- Fixed pivot for a wide U-shaped lever in a bicycle derailleur; the lever swings 66 degrees between its stops as set, and about 87 with them backed off.
- Distances run rearward from the rear face of the front support.
- Front support: 2.3 mm sheet, 3.5 mm hole, lying ahead of the datum.
- Lever's front eye: 0.5 to 2.5 mm, hole 4.5 mm.
- Rear support: two sheets together, 41.7 to 45.5 mm, hole 4.5 mm.
- Lever's rear eye: 58.8 to 60.8 mm, hole 5.5 mm, overhanging the rear support.
- A forced shift puts about 200 N across the pin at the rear eye. A spring leg of 1.9 mm wire also presses on it, just behind the rear support, with about 30 N.
- The pin can only be put in from the rear. It must hold the lever endways and leave it free.
- Greased once, then mud and rain. 1,000,000 a year.

Since it enters from the rear, the pin gets thinner toward the front: 5.4 mm through the lever's rear eye, 4.4 mm through the rear support and the front eye, 3.4 mm through the front support. Each running fit has 0.1 mm of play.

The last shoulder stops against the front support, 61.3 mm from the head, and the tail is riveted over ahead of it to a 5 mm head. The lever is 60.3 mm over its eyes, so it keeps 1 mm of end play however hard the tail is set. The 5.4 mm step begins 0.5 mm behind the rear support and doesn't clamp it.

The overhang decides the strength: 200 N at 14.3 mm on the 4.4 mm section gives about 340 MPa. Cold-headed 23MnB4 wire carries that without hardening, and the tail stays soft enough to rivet. The pin is zinc plated.

CAD program (FreeCAD, mm):

```python
"""Long pin. z runs rearward from the head's bearing face, 61.3 mm behind the front support's rear face; the Y stations count from 19.2 mm behind that face."""

import FreeCAD as App
import Part
from FreeCAD import Vector

BASE_T = 2.3
PIVOT_BORE = 4.5
TAIL_HOLE = 3.5
PLAY = 0.1
END_PLAY = 0.5
EAR_Y = -19.2  # rear face of the front support
FLANGE_Y = 22.5
FAN_Y = 39.6
PLATE_T = 1.5
FOLLOWER_T = 2
PLATE_Y = FLANGE_Y + BASE_T + PLATE_T  # rear face of the rear support's two sheets
FAN_BORE = 5.5  # the lever's rear eye


def stepped(head, *steps, edge=0.4):
    """A headed pin, its bearing face on z = 0 and its shank toward -z; head and steps as (diameter, length)."""
    pin = Part.makeCylinder(head[0] / 2, head[1])
    top = max(pin.Edges, key=lambda e: e.CenterOfMass.z)
    pin = pin.makeFillet(edge, [top])
    z = 0
    for d, length in steps:
        z -= length
        pin = pin.fuse(Part.makeCylinder(d / 2, length, Vector(0, 0, z)))
    tip = min(pin.Edges, key=lambda e: e.CenterOfMass.z)
    return pin.makeChamfer(0.3, [tip])


RIVETED = (5, 1)
LONG_RIVET = (7.5, 1.3), (FAN_BORE - PLAY, FAN_Y + FOLLOWER_T - PLATE_Y), (PIVOT_BORE - PLAY, PLATE_Y + END_PLAY - EAR_Y), (TAIL_HOLE - PLAY, BASE_T), RIVETED

result = stepped(*LONG_RIVET)
Part.show(result)
```
